A safety laser scanner hangs head down in the corner of a mobile robot. Its beam must sweep level, 50 mm above the floor, and a fitter has to set this after assembly.

Heights are from the floor, distances back from the scanner's vertical axis.
- The scanner weighs 0.8 kg. It sees 270 degrees; only in the blind 90 degrees, centred on its back, may anything cross the beam's level. Its back is 52 mm from the axis and 102 mm wide, flat over the middle 74 mm, from 71 to 131 mm high, with two M5 threads 48 mm apart at 108 mm.
- A shelf starts 59 mm back; its underside is at 66 mm.
- Three M5 studs hang from the shelf down to 44 mm: two 70 mm back and 26 mm either side of the centre, one 100 mm back on the centre.
- A spanner reaches in from outside between 44 and 63 mm.
- Height, pitch and roll must be adjustable, and hold under knocks of 5 g.
- 80 a year, for dry indoor use.

Three studs define a plane, so the bracket's foot rests on all three, locked between two nuts on each. Turning the nuts sets height, pitch and roll without shims. The foot lies 52 mm above the floor, where a spanner reaches the nuts.

From the foot, one bend leads up to a wall flat against the scanner's back. The wall is 3 mm thick and passes through the 7 mm between scanner and shelf. It rises to 118 mm, past the scanner's threads at 108.

At 5 g the scanner pulls with 0.8 × 9.81 × 5 = 39 N, 70 mm from the two front studs. The foot bends most there, where their holes leave a section of 59 × 3 mm. It sees 39 × 70 / 88.5 = 31 MPa, so mild steel is ample. I laser-cut and bend it, then zinc plate it. The foot tapers toward the single rear stud. All five holes are 5.5 mm, which leaves the studs room when the foot is tilted.

The model, in CadQuery:

```python
"""Scanner bracket. Its foot is locked between two nuts on each of three studs, which set height, pitch and roll."""

import cadquery as cq

BRACKET_T = 3
SCANNER_BACK = 52
SCANNER_SCREWS, SCANNER_STUDS, SCANNER_FOOT_Z = [(-24, 108), (24, 108)], [(-26, 70), (26, 70), (0, 100)], 52
CLEARANCE = {3: 3.4, 4: 4.5, 5: 5.5, 6: 6.6, 8: 9, 10: 11}

y = SCANNER_BACK + 2 * BRACKET_T
height = 2 * BRACKET_T + 60

foot = (
    cq.Workplane("XY", origin=(0, 0, SCANNER_FOOT_Z))
    .polyline([(35, SCANNER_BACK), (35, y + 20), (8, y + 51), (-8, y + 51), (-35, y + 20), (-35, SCANNER_BACK)])
    .close()
    .extrude(BRACKET_T)
    .edges("|Z")
    .edges("not <Y")
    .fillet(6)
)

flange = (
    cq.Workplane("XY", origin=(0, SCANNER_BACK, SCANNER_FOOT_Z))
    .box(70, BRACKET_T, height, centered=(True, False, False))
    .edges("|Y and >Z")
    .fillet(4)
)

# The bend, outside and inside
bracket = foot.union(flange)
bracket = bracket.edges("|X and <Y and <Z").fillet(2 * BRACKET_T)
bracket = bracket.edges(
    cq.selectors.NearestToPointSelector((0, SCANNER_BACK + BRACKET_T, SCANNER_FOOT_Z + BRACKET_T))
).fillet(BRACKET_T)

result = (
    bracket
    .copyWorkplane(cq.Workplane("XY", origin=(0, 0, SCANNER_FOOT_Z + BRACKET_T)))
    .pushPoints(SCANNER_STUDS)
    .hole(CLEARANCE[5], BRACKET_T)
    .copyWorkplane(cq.Workplane("XZ", origin=(0, SCANNER_BACK, 0)))
    .pushPoints(SCANNER_SCREWS)
    .hole(CLEARANCE[5], BRACKET_T)
)
```
